A robot that is thrown into buildings has a camera and lamps in its stern. Stones and stair edges can reach in between its wheels, and a bumper must meet them before the aluminium stern does.

- It sits on the stern's upper left corner, rounded to 10 mm radius. Datum: that radius's centre line, y up, z aft; x counts inward from the stern's left side.
- Below y = 0 the stern's rear face is flat, at z = 10. Its outer upright edge has a 2.5 bevel.
- A lamp window's recess ends at y = -4.6; keep above it.
- An axle housing starts 0.5 outside the left side.
- In a landing on the stern, flat ground can come to z = 17.5; stay inside that.
- Shocks of 600 g, water, mud, -40 to 55 °C.
- 300 a year.

The guard has to give under a knock and stay on in the wet, so it is moulded in EPDM and bonded to the stern.

Its back copies the corner: flat below the centre line, 10 mm radius above. Over the upright bevel it hangs free, which leaves about 280 mm² of bond. The pad weighs about 1.5 g, so 600 g pulls with only some 9 N.

It covers 20.5 mm inward from the side and runs from y = -3.5, 1.1 above the lamp's recess, to y = 9. Its face stands at z = 14, so there are 4 mm of rubber over the flat and more round the corner. Flat ground still stays 3.5 away in a stern landing.

The outer end slopes off by 2.5 over 6.5 mm and the other front edges are bevelled 1.5, so that an edge slides off instead of peeling the pad.

CAD program (CadQuery, mm):

```python
"""Corner guard. x = 0 lies in its middle, 10.25 inward from the stern's left side; y and z are the brief's.
In the names of the sizes, X, Y and Z are the robot's: left, aft and up from the middle of the hull."""

import cadquery as cq

HALF_W = 64
END_W = HALF_W - 0.5  # half width of bow and stern, which go in between the axle housings
STERN_Y = 122
POD_Z = 27
POD_R = 10
GUARD_X, GUARD_Y, GUARD_Z0, GUARD_Z1, GUARD_BEVEL = 43, 126, 13.5, 26, (6.5, 2.5)

side = -1

half, tip = (END_W - GUARD_X) / 2, GUARD_Y - STERN_Y + POD_R
low, high = (z - POD_Z + POD_R for z in (GUARD_Z0, GUARD_Z1))

guard = (
    cq.Workplane("XY")
    .center(0, (low + high) / 2)
    .rect(2 * half, high - low)
    .extrude(tip)
    .edges("|Z")
    .fillet(2)
    .faces(">Z")
    .edges()
    .chamfer(1.5)
)

bevel = (
    cq.Workplane("XZ")
    .polyline([(side * (half - GUARD_BEVEL[0]), tip), (side * half, tip), (side * half, tip - GUARD_BEVEL[1])])
    .close()
    .extrude(POD_R, both=True)
)

pod = (
    cq.Workplane("YZ", origin=(-half, 0, 0))
    .moveTo(0, -POD_R)
    .threePointArc((POD_R, 0), (0, POD_R))
    .lineTo(-POD_R, POD_R)
    .lineTo(-POD_R, -POD_R)
    .close()
    .extrude(2 * half)
)

result = guard.cut(bevel).cut(pod)
```
